Background: two upright plates carry the bridge of a small CNC mill. The part wanted here ties them together behind the moving carriage.

Requirements, measured from the middle of the part's length and from the cross screw's axis:

- The uprights' inner faces are 200 mm apart and must end up square and parallel.
- Each upright is 10 mm thick, with two 5.5 mm holes, 32 mm behind the axis and 10 mm above and below it.
- The carriage sweeps everything as far as 16 mm behind the axis.
- A control board hangs on the rear side by four M3 screws, 108 mm apart sideways and 20 mm in height. A cable clip with an M4 screw goes 88 mm to one side, 10 mm above the axis. Both should allow sideways adjustment.
- It carries up to 100 N along its length, either way.
- Indoor use among chips; 1,500 a year.

Squareness comes from the ends, and the adjustable fixings suggest slots. Both point to an extruded 20-series slotted profile in 6063-T6, 20 mm deep and 40 mm high, sawn to 200 mm and clear anodised.

Its two cells put their cores 20 mm apart, exactly on the uprights' holes. The cores are extruded at 4.2 mm, the tap size for M5, so each end needs only facing square and tapping 13 mm deep. A 20 mm screw through the 10 mm upright uses 10 mm of that. Two screws at each end also stop the beam turning.

The rear face has two slots, 10 mm above and below the middle. Sliding nuts in them take the board and the clip at any place along the length, with no drilled holes. The front face lies 22 mm behind the axis, which leaves 6 mm to the carriage.

The part in FreeCAD (millimetres):

```python
"""Beam. Its length runs along z from one end at z = 0, its height along x and its depth along y.
The origin is the middle of the section, 32 mm behind the cross screw's axis; the middle of the length is at z = 100."""

import math
import FreeCAD as App
import Part
from FreeCAD import Vector

M5 = 5
END_THREAD = 13
M5_CORE = 4.2
CELL, CELL_CORNER = 20, 1.5
SLOT_MOUTH, SLOT_LIP, SLOT_WIDE, SLOT_DEEP = 6.2, 1.8, 11, 6.1
SLOT_STEP, PROFILE_RIB = 0.5, 1.6
BASE_WIDTH = 200


def cores(cells):
    return [((k - (cells - 1) / 2) * CELL, 0) for k in range(cells)]


def prism(points, length):
    outline = Part.makePolygon([Vector(x, y, 0) for x, y in points + points[:1]])
    return Part.Face(outline).extrude(Vector(0, 0, length))


def extrusion(cells, length):
    face, floor, rib = CELL / 2, CELL / 2 - SLOT_DEEP, PROFILE_RIB / math.sqrt(2)
    mouth, wide = SLOT_MOUTH / 2, SLOT_WIDE / 2
    slot = [(mouth + SLOT_STEP, face), (mouth + SLOT_STEP, face - SLOT_STEP), (mouth, face - SLOT_STEP), (mouth, face - SLOT_LIP),
            (wide, face - SLOT_LIP), (wide, wide + rib), (floor - rib, floor)]
    slot += [(-x, y) for x, y in reversed(slot)]
    void = [(face - wide - SLOT_LIP, face - SLOT_LIP), (face - wide - SLOT_LIP, wide + SLOT_LIP - rib), (SLOT_DEEP, floor - rib)]
    void += [(x, -y) for x, y in reversed(void)]
    void += [(-x, y) for x, y in reversed(void)]
    centres = cores(cells)

    body = Part.makeBox(cells * CELL, CELL, length, Vector(-cells * CELL / 2, -CELL / 2, 0))
    body = body.makeFillet(CELL_CORNER, [e for e in body.Edges if e.BoundBox.ZLength > length / 2])
    slot_cut = prism(slot, length)
    places = [(c, turn) for c in centres for turn in (0, 180)] + [(centres[0], 90), (centres[-1], -90)]
    for (x, y), turn in places:
        body = body.cut(slot_cut.rotated(Vector(0, 0, 0), Vector(0, 0, 1), turn).translated(Vector(x, y, 0)))
    void_cut = prism(void, length)
    for x, y in cores(cells - 1):
        body = body.cut(void_cut.translated(Vector(x, y, 0)))
    for x, y in centres:
        body = body.cut(Part.makeCylinder(M5_CORE / 2, length, Vector(x, y, 0)))
    return body


length = BASE_WIDTH

profile = extrusion(2, length)
for z in (length - END_THREAD, 0):
    for x, y in cores(2):
        profile = profile.cut(Part.makeCylinder(M5 / 2, END_THREAD, Vector(x, y, z)))

result = profile.removeSplitter()
Part.show(result)
```
